Hoes are clamped to this crosswise bar of a weeding robot's toolbar, at its middle and 690 mm to either side, and must be able to slide along it. It forms a rectangle with an identical bar in front, which takes the gauge wheels and two draw beams; the two are joined at the ends and by two 40 mm wide members centred 65 mm either side of the middle; the clamps' bolts pass above and below it with 42 mm between them. A hoe cuts 755 mm below the bar's axis, or up to 855 mm when let down in its clamp, and pulls back with up to 1,000 N before it gives way; the machine has to pass a door 2.2 m wide, works in wet soil, and uses 24 of these a year.

An outer hoe both bends and twists the bar, and does so most when it is slid fully out, to 900 mm from the middle, and let down. Taken alone, from the member's edge at 85 mm, the bar then bends with 1,000 N x 815 mm = 815 N m and twists with 855 N m. A closed tube suits that, and the clamps leave room for 40 mm.

With a 3 mm wall, bending gives about 170 MPa and twisting 855,000 / (2 x 37² x 3) = 104 MPa, together about 250 MPa. S235 would yield, so it is S355, which has a factor of 1.4 in hand. The rest of the rectangle shares the load.

The length of 1,960 mm passes the door with 120 mm on each side, and lets the outer hoes slide some 210 mm further out. The hoes are 400 mm wide, so out there they span the door's whole 2.2 m and must be slid in before it. Both ends are sawn at 45 degrees. The corners of the rectangle then close without caps, and no open tube end can fill with soil.

CAD program (CadQuery, mm):

```python
"""Toolbar rail. It lies along z from one end, with its middle at z = 980. Mitred at both ends; +x is the outside of the toolbar."""

import cadquery as cq

BAR = 40
BAR_WALL = 3
BAR_L = 1960


def pad(w, h, r, length):
    """A rectangle with round corners, extruded."""
    return (
        cq.Workplane("XY")
        .rect(w, h)
        .extrude(length)
        .edges("|Z")
        .fillet(r)
    )


def tube_radius(wall):
    return 1.5 * wall


def tube(w, wall, length):
    """Square hollow section along z."""
    outside = pad(w, w, tube_radius(wall), length)
    bore = pad(w - 2 * wall, w - 2 * wall, tube_radius(wall) - wall, length)
    return outside.cut(bore)


def mitre(end, way):
    return (
        cq.Workplane("ZX")
        .polyline([(end - way * BAR / 2, BAR), (end + way * 1.5 * BAR, -BAR), (end - way * BAR / 2, -BAR)])
        .close()
        .extrude(BAR, both=True)
    )


result = tube(BAR, BAR_WALL, BAR_L).cut(mitre(0, 1)).cut(mitre(BAR_L, -1))
```
